- Keeps coolant out under the power connector on top of a servo motor, IP65.
- The connector has a rigid flange, 41.3 mm square. Behind it, a round back 31 mm across goes down into the motor.
- It sits on a machined seat, about 42 mm square with 4 mm corners, with a 33.5 mm passage in the middle.
- Four M3 screws on a 31.75 mm square hold it down, tightened to 0.6 N m. There are no stops.
- Coolant, oil mist and a warm housing.
- The cable's weight and tugs reach the flange, so the connector shouldn't rock.
- 6,000 a year.

Both faces are flat and rigid, so a thin, solid sheet seals better here than sponge, which would let the connector rock under the cable. Nitrile rubber resists coolant and oil.

The sheet is 1 mm thick and is squeezed to about 0.8 mm. That takes up the marks of machining. With no stops under the flange, the screws' torque sets the squeeze.

The outline equals the connector's flange, 41.3 mm square with 4 mm corners, so nothing of it stands out past the flange. The opening is 33.5 mm, the same as the passage, and clears the connector's back by more than 1 mm. At the narrowest place 3.9 mm of rubber is left all round.

The screw holes are 3.2 mm and lie outside that band, so a leak along a screw ends outside the motor's passage. A steel-rule die cuts the whole shape in one stroke.

The part in CadQuery (millimetres):

```python
"""Power gasket."""

import math
import cadquery as cq

SEAT_R = 4
SEAT_BORE = 33.5
GASKET_T = 1
POWER_FLANGE = 41.3
POWER_SCREWS = 31.75


def polar(radius, angle):
    return radius * math.cos(math.radians(angle)), radius * math.sin(math.radians(angle))


def ring_of(diameter, count, first=0):
    return [polar(diameter / 2, first + 360 * k / count) for k in range(count)]


POWER_HOLES = ring_of(POWER_SCREWS * math.sqrt(2), 4, 45)

gasket = (
    cq.Workplane("XY")
    .rect(POWER_FLANGE, POWER_FLANGE)
    .extrude(GASKET_T)
    .edges("|Z")
    .fillet(SEAT_R)
    .cut(cq.Workplane("XY").circle(SEAT_BORE / 2).extrude(GASKET_T))
    .cut(cq.Workplane("XY").pushPoints(POWER_HOLES).circle(1.6).extrude(GASKET_T))
)

result = gasket
```
